- Turns dirty water from an upright duct into the filter canister beside it, on a pool robot.
- Datum: the canister's axis, at the height of the duct's top face.
- Duct: its top reaches 184 mm out and 72 mm to each side. Screw holes for 3.5 mm screws lie 146 and 175 mm out, 84 mm to each side.
- Canister: outer radius 158 mm, rim top at 18 mm. The rim's top 3 mm are missing over 36° to each side of the duct, and the hood must complete them. Below that, the wall is open to 69 mm each side for the water, and stands beyond. A rubber lip on the lid seals on the rim's top at 157 mm radius.
- A carrying wire, 4 mm thick, lies across at 166 mm radius, with its underside at 18 mm.
- The surrounding shell begins 188 mm out.
- Suction: 0.05 bar, about 20 N on the hood.
- Chlorine, sun when the lid is open, and wet hands.
- 6,000 a year.

The hood is a roof over the duct that opens towards the canister, and it has to continue the canister's rim so the lid seals all round.

Its flat top lies at 18 mm, level with the rim, so the carrying wire rests on it and the rubber lip crosses without a step. A band 9 mm wide and 3 mm thick, from 149 to 158 mm radius, fills the missing 36° each way. The lip lands 1 mm inside its outer edge.

The outer top edge is rounded to 15 mm, which leads the rising water over towards the canister. Walls are 2.6 mm; 20 N of suction is little for them. Four 3 mm ears carry the screws beside the duct, outside the water's way, and the hood comes off for clearing a blockage.

I mould it in ASA, which keeps its colour and toughness in the sun. The sides lean by 1.5°, and the whole piece draws up and down without slides.

The part in build123d (millimetres):

```python
"""Inlet hood. The origin lies on the canister's axis, 251 mm below the duct's top face; x points out to the duct, and z up."""

import math
from build123d import *

WALL = 3
DRAFT = 0.6
SMALL_CLEAR = 3.8
CAN_R = 158
CAN_TOP = 269
RISER_END = 184
RISER_HALF = 72
RISER_TOP = 251
HOOD_ARC = 36
HOOD_SCREWS = [(x, s * 84) for x in (146, 175) for s in (-1, 1)]


def tan(angle):
    return math.tan(math.radians(angle))


def polar(r, angle):
    return r * math.cos(math.radians(angle)), r * math.sin(math.radians(angle))


def rect(x0, x1, y0, y1, r=0):
    return [(x0, y0, r), (x1, y0, r), (x1, y1, r), (x0, y1, r)]


def outline(points, grow=0, z=0):
    """A closed polygon through (x, y) or (x, y, corner radius), grown outward by grow."""
    if sum(a[0] * b[1] - a[1] * b[0] for a, b in zip(points, points[1:] + points[:1])) < 0:
        points = points[::-1]
    spots, edges, ends = [Vector(p[0], p[1], z) for p in points], [], []
    for k, p in enumerate(spots):
        a, b = (p - spots[k - 1]).normalized(), (spots[(k + 1) % len(spots)] - p).normalized()
        turn = math.atan2(a.cross(b).Z, a.dot(b))
        out = (a + b).normalized().cross(Vector(0, 0, 1))
        p += out * grow / math.cos(turn / 2)
        r = max(points[k][2] + grow * math.copysign(1, turn), 0.3) if points[k][2:] and points[k][2] else 0
        reach = r * abs(math.tan(turn / 2))
        ends.append((p - a * reach, p - out * math.copysign(r / math.cos(turn / 2) - r, turn) if r else None, p + b * reach))
    for corner, following in zip(ends, ends[1:] + ends[:1]):
        if corner[1] is not None:
            edges.append(Edge.make_three_point_arc(*corner))
        edges.append(Edge.make_line(corner[2], following[0]))
    return Wire(edges)


def drafted(shape, z0, z1, draft=DRAFT, grow=0):
    """An outline (its points, or a function of grow and z) drawn from z0 to z1; it narrows by draft on the way."""
    wire = shape if callable(shape) else lambda g, z: outline(shape, g, z)
    if not draft:
        return Solid.extrude(Face(wire(grow, z0)), (0, 0, z1 - z0))
    return Solid.make_loft([wire(grow, z0), wire(grow - abs(z1 - z0) * tan(draft), z1)], ruled=True)


def across(points, y0=-340, y1=340, grow=0):
    """A side view (x, z) drawn through from y0 to y1."""
    return Plane.XZ * drafted(points, -y1, -y0, 0, grow)


def turned(points, at=(0, 0)):
    """A profile (r, z) turned about an upright axis."""
    return Solid.revolve(Plane.XZ * Face(outline(points)), 360, Axis.Z).moved(Location((*at, 0)))


def peg(d, z0, z1, at=(0, 0), draft=DRAFT):
    """A round boss or core pin, d across at its root z0."""
    return turned([(0, z0), (d / 2, z0), (d / 2 - abs(z1 - z0) * tan(draft), z1), (0, z1)], at)


def bore(d, z0, z1, at=(0, 0)):
    return peg(d, z0, z1, at, 0)


def cut(*tools):
    for tool in tools:
        add(tool, mode=Mode.SUBTRACT)


def sector(r0, r1, a0, a1, z=0):
    inner, outer = ([Vector(*polar(r, a), z) for a in (a0, (a0 + a1) / 2, a1)] for r in (r0, r1))
    return Face(Wire([Edge.make_three_point_arc(*outer), Edge.make_line(outer[2], inner[2]), Edge.make_three_point_arc(*inner[::-1]), Edge.make_line(inner[0], outer[0])]))


RISER = rect(120, RISER_END, -RISER_HALF, RISER_HALF, 6)


def hood_body(wall):
    body = drafted(RISER, RISER_TOP, CAN_TOP + 1, 1.5, -wall) & across([(100, RISER_TOP - 20), (RISER_END + 1.5, RISER_TOP - 20), (RISER_END + 0.5, CAN_TOP, 15), (100, CAN_TOP)], grow=-wall)
    return body.solid()


with BuildPart() as hood:
    add([hood_body(0)] + [drafted(rect(x - 5.5, x + 5.5, math.copysign(RISER_HALF - 4, y), y + math.copysign(5.5, y), 5), RISER_TOP, RISER_TOP + WALL, 0) for x, y in HOOD_SCREWS])
    cut(hood_body(2.6), peg(2 * CAN_R + 0.8, RISER_TOP - 1, CAN_TOP - WALL), bore(2 * CAN_R - 10, RISER_TOP, CAN_TOP))
    add(Solid.extrude(sector(CAN_R - 9, CAN_R, -HOOD_ARC, HOOD_ARC, CAN_TOP - WALL), (0, 0, WALL)))
    cut([bore(SMALL_CLEAR, RISER_TOP, RISER_TOP + WALL, at) for at in HOOD_SCREWS])

result = hood.part
```
